Needed: the cross rail that ties the feet of two posts together, at the front and at the rear of a welded steel machine stand.

- The posts' facing sides are 680 mm apart and 100 mm deep; the rail is welded between them.
- Measured from the floor, it may use the height from 68 mm, where the posts begin, to 172 mm, where a cover panel begins.
- If one levelling foot hangs free on an uneven floor, the rail passes up to 1 kN of shear from post to post. Its ends should then shift by less than 0.1 mm against each other.
- It stands indoors and is coated with the stand.
- Yearly need: 240.

Both ends are welded to stiff posts, so under 1 kN of shear the rail bends in an S, with 1,000 × 680/2 = 340 N m at each end. A 60 × 100 × 5 mm tube sees about 9 MPa there. Bending shifts its ends by F × L³/(12 × E × I) = 1,000 × 680³/(12 × 210,000 × 1.8 × 10⁶) = 0.07 mm. Shear in the two side walls adds F × L/(G × A) = 1,000 × 680/(81,000 × 900) = 0.01 mm. Together that is 0.08 mm, inside the limit.

The 100 mm height runs from 70 to 170 mm above the floor, 2 mm below the panel. The 60 mm width leaves room on the 100 mm post face for a weld on each side.

S235 tube is cheap and welds easily. It is sawn to 680 mm. The only other feature is a 5.5 mm vent in the underside, 60 mm from one end, drilled in a jig, since the welds close the tube.

The model, in build123d:

```python
"""Low rail."""

import math
from build123d import *

UP = (0, 0, 1)
CUT = Mode.SUBTRACT
CLEARANCE = {2.5: 2.9, 3: 3.4, 4: 4.5, 5: 5.5, 6: 6.6, 8: 9}  # ISO 273, medium
POST = 100
POST_AT = 390
TUBE_AT, TUBE_WIDE, TUBE_WALL, TUBE_LONG = 395, 60, 5, 2 * POST_AT - POST
LOW_TUBE_Z = (70, 170)


def at(point, up=UP, along=None):
    """A place whose Z points along up, and whose X points along along."""
    return Plane(origin=point, z_dir=up, x_dir=along).location


def pair(half, middle=0):
    return (middle - half, middle + half)


def boss(points, way, d, length, mode=Mode.ADD):
    """Cylinders that start at the points and run along way."""
    with Locations(*[at(point, way) for point in points]):
        Cylinder(d / 2, length, align=(Align.CENTER, Align.CENTER, Align.MIN), mode=mode)


def outline(corners):
    """A sketch through corners (u, v), or (u, v, radius) for a rounded one."""
    with BuildSketch() as sketch:
        with BuildLine():
            Polyline(*[c[:2] for c in corners], close=True)
        make_face()
        for r in sorted({c[2] for c in corners if c[2:] and c[2]}):
            fillet([v for v in sketch.vertices() if any(c[2:] == (r,) and math.dist(c[:2], (v.X, v.Y)) < 1e-4 for c in corners)], r)
    return sketch.sketch


def oblong(u, v, r=0):
    return [(u[0], v[0], r), (u[1], v[0], r), (u[1], v[1], r), (u[0], v[1], r)]


def prism(axis, corners, span, mode=Mode.ADD):
    """An outline extruded over span along X (corners are y, z), Y (x, z) or Z (x, y)."""
    plane = {"X": Plane.YZ.offset(min(span)), "Y": Plane.XZ.offset(-max(span)), "Z": Plane.XY.offset(min(span))}[axis]
    extrude(plane * outline(corners), abs(span[1] - span[0]), dir=plane.z_dir, mode=mode)


def tube(axis, u, v, wall, span, r):
    prism(axis, oblong(u, v, r), span)
    prism(axis, oblong((u[0] + wall, u[1] - wall), (v[0] + wall, v[1] - wall), max(r - wall, 0)), span, CUT)


long = TUBE_LONG
z = LOW_TUBE_Z

with BuildPart() as piece:
    tube("X", pair(TUBE_WIDE / 2, -TUBE_AT), z, TUBE_WALL, pair(long / 2), 2 * TUBE_WALL)
    boss([(long / 2 - 60, -TUBE_AT, z[0])], UP, CLEARANCE[5], TUBE_WALL, CUT)  # vent for welding

result = piece.part
```
